Below the doors of a cabinet, something has to join the two front posts and hold up the front of the floor board. Heights are from the room's floor, depths from the posts' front faces.

The posts are 756 mm apart. The floor board is 15 mm thick, with its upper face at height 150 and its front edge at depth 21; it carries 400 N, half of it on this part. Doors hang above, with their lower edges at height 152. Their faces are at depth 2, and this part should line up with them. A mop needs 90 mm underneath. The floor board is attached in our shop, but the buyer makes the joints to the posts with a screwdriver, and nothing may show from the front. Expect damp mopping now and then. We make 3,000 cabinets a year, with one of these in each.

There are 19 mm between the door line and the floor board, so I stand a 19 mm pine rail on edge, 45 mm high. Half of 400 N bends it about 0.8 mm over 756 mm; the same section laid flat would bend over five times as much. Its lower edge is 105 mm above the room's floor, clear of the mop, and its upper edge is flush with the floor board, 2 mm below the doors.

Three 6 mm dowel holes in the rear face, 11 mm deep, take the floor board. Their centres are 7.5 mm below the upper edge, the middle of the board's thickness.

Each end has an 8 mm dowel hole near the top and a cam joint near the bottom, so the two together stop the rail twisting. The cam bores open to the rear and stop 5 mm short of the face.

CAD program (CadQuery, mm):

```python
"""Front base rail, lying on its front face: y runs down from its upper edge, z back from its face."""

import cadquery as cq

CASE_W = 846
STOCK = 19  # planed pine of rails, doors, mullions and drawer fronts
FIT = 0.2
POST = 45
BASE_H = 45
BOTTOM_T = 15
OPENING = CASE_W - 2 * POST
CAM_D = 15
CAM_DEEP = 14
CAM_END = 34
BOLT_BORE = 8
DOWEL_L, LARGE, SMALL, DOWEL_IN_FACE = 30, 8, 6, 10
HALF_DEEP = DOWEL_L / 2 + 1
FACE_DEEP = DOWEL_IN_FACE + 1
RAIL_DOWEL, RAIL_CAM = 10, 12.5  # from a rail's two edges
BOTTOM_DOWELS = (-280, 0, 280)
BOTH = (-1, 1)

top = cq.Workplane("XY", origin=(0, 0, STOCK))

part = (
    cq.Workplane("XY")
    .box(OPENING, BASE_H, STOCK, centered=(True, False, False))
    .copyWorkplane(top)
    .pushPoints([(s * (OPENING / 2 - CAM_END), BASE_H - RAIL_CAM) for s in BOTH])
    .hole(CAM_D + FIT, CAM_DEEP)
    .copyWorkplane(top)
    .pushPoints([(x, BOTTOM_T / 2) for x in BOTTOM_DOWELS])
    .hole(SMALL, FACE_DEEP)
)

for s in BOTH:
    end = cq.Workplane(
        cq.Plane(origin=(s * OPENING / 2, 0, STOCK / 2), xDir=(0, 1, 0), normal=(s, 0, 0))
    )
    part = (
        part.copyWorkplane(end)
        .pushPoints([(BASE_H - RAIL_CAM, 0)])
        .hole(BOLT_BORE, CAM_END - BOLT_BORE / 2)
        .copyWorkplane(end)
        .pushPoints([(RAIL_DOWEL, 0)])
        .hole(LARGE, HALF_DEEP)
    )

result = part
```
